- Keeps two circuit boards apart, at each corner of a three-board stack in a small quadcopter.
- An M2 screw passes through it. The boards above and below have 2.2 mm holes on the same axis.
- The boards are also joined by a plug and socket: socket body 3.4 mm high, plug body 1 mm high, pins 3 mm long. These must never bottom, and at least 2 mm of pin must stay engaged.
- The nearest solder tail is 2.85 mm from the screw's axis, and the board's edge 2.6 mm.
- Load: up to 1.5 N from the boards in a hard landing, plus a light screw clamp through a rubber ring.
- Dry outdoor air, up to 45 °C, with warm boards.
- Eight in each craft, 24,000 a year.

The plug and socket set the length. Their bodies take up 3.4 + 1 = 4.4 mm; at 5 mm the spacer leaves 0.6 mm free and still keeps 2.4 mm of pin engaged.

The outside is 3.6 mm. That leaves 1.05 mm to the nearest solder tail and stays within the board's edge. The 2.1 mm bore slides over the M2 screw, with a wall of 0.75 mm.

Load hardly matters: 1.5 N on 6.7 mm² of metal is 0.2 MPa. What counts is that the length holds when the boards are warm and clamped for months, where a plastic sleeve could creep. So it is 6061-T6 aluminium, drilled and parted off from bar, a quick job at 24,000 a year. The outer edges have a 0.1 mm chamfer, small enough to keep the seating face wide. It is anodised.

CAD program (CadQuery, mm):

```python
"""Stack spacer."""

import cadquery as cq

SPACER_D, SPACER_BORE, SPACER_L, SPACER_CHAMFER = 3.6, 2.1, 5, 0.1
outside = SPACER_D
bore = SPACER_BORE
length = SPACER_L
edge = SPACER_CHAMFER

result = (
    cq.Workplane("XY")
    .circle(outside / 2)
    .extrude(length)
    .edges("%CIRCLE")
    .chamfer(edge)
    .faces(">Z")
    .workplane()
    .hole(bore)
)
```
